One corner of the rover carries both an emergency stop button and the key switch. We want a plate for them, 40 a year.

It covers a window 90 mm wide and 54 mm high in a steel wall; take the window's centre as zero. The wall has M4 threads at ±47, ±39.5. Its flat is 130 mm wide and 99 mm high. Foam goes between wall and plate.

Both switches mount in standard 22 mm holes. In front, the button's base is 54 mm square and the key's bezel 28 mm round. Behind, each contact block is 29 mm wide and 38 mm high and must pass the window. The button gets struck with a palm, sometimes in gloves and in the rain. The joint must keep out water jets.

What settles this plate is fitting two switches side by side through a 90 mm window. With holes at ±26.5 mm, the contact blocks reach 41 mm out and clear the window's ends by 4 mm. In front, 12 mm remains between the button's base and the key's bezel.

The holes are 22.3 mm, the standard size for these switches, and lie on the middle line, so the blocks clear the window by 8 mm above and below.

The plate is 128 x 93 mm. It overlaps the window by 19 mm or more on every side, which leaves a good land for the foam, and it stays on the wall's flat. Four 4.5 mm holes match the threads, clear of the button's base.

It is 2 mm aluminium 5052, laser cut, tumbled and powder coated. The window's short span backs it up when the button is struck.

CAD program (CadQuery, mm):

```python
"""Key panel."""

import cadquery as cq

SKIN = 2
PASS = {3: 3.4, 4: 4.5, 5: 5.5, 6: 6.6, 8: 9, 12: 13.5, 16: 17.5}  # clearance holes


def grid(x, y):
    return [(i * x, j * y) for i in (1, -1) for j in (1, -1)]


CORNER_L, CORNER_H, SWITCH_AT, SWITCH_HOLE = 128, 93, 26.5, 22.3  # IEC 60947-5-1 22 mm mounting
SCREW_ROW = 39.5
CORNER_HOLES = grid(47, SCREW_ROW)

thickness = SKIN
switches = [-SWITCH_AT, SWITCH_AT]

plate = (
    cq.Workplane("XY")
    .rect(CORNER_L, CORNER_H)
    .extrude(thickness)
    .edges("|Z")
    .fillet(3)
)
plate = plate.cut(
    cq.Workplane("XY").pushPoints(CORNER_HOLES).circle(PASS[4] / 2).extrude(thickness)
)
plate = plate.cut(
    cq.Workplane("XY")
    .pushPoints([(u, 0) for u in switches])
    .circle(SWITCH_HOLE / 2)
    .extrude(thickness)
)

result = plate
```
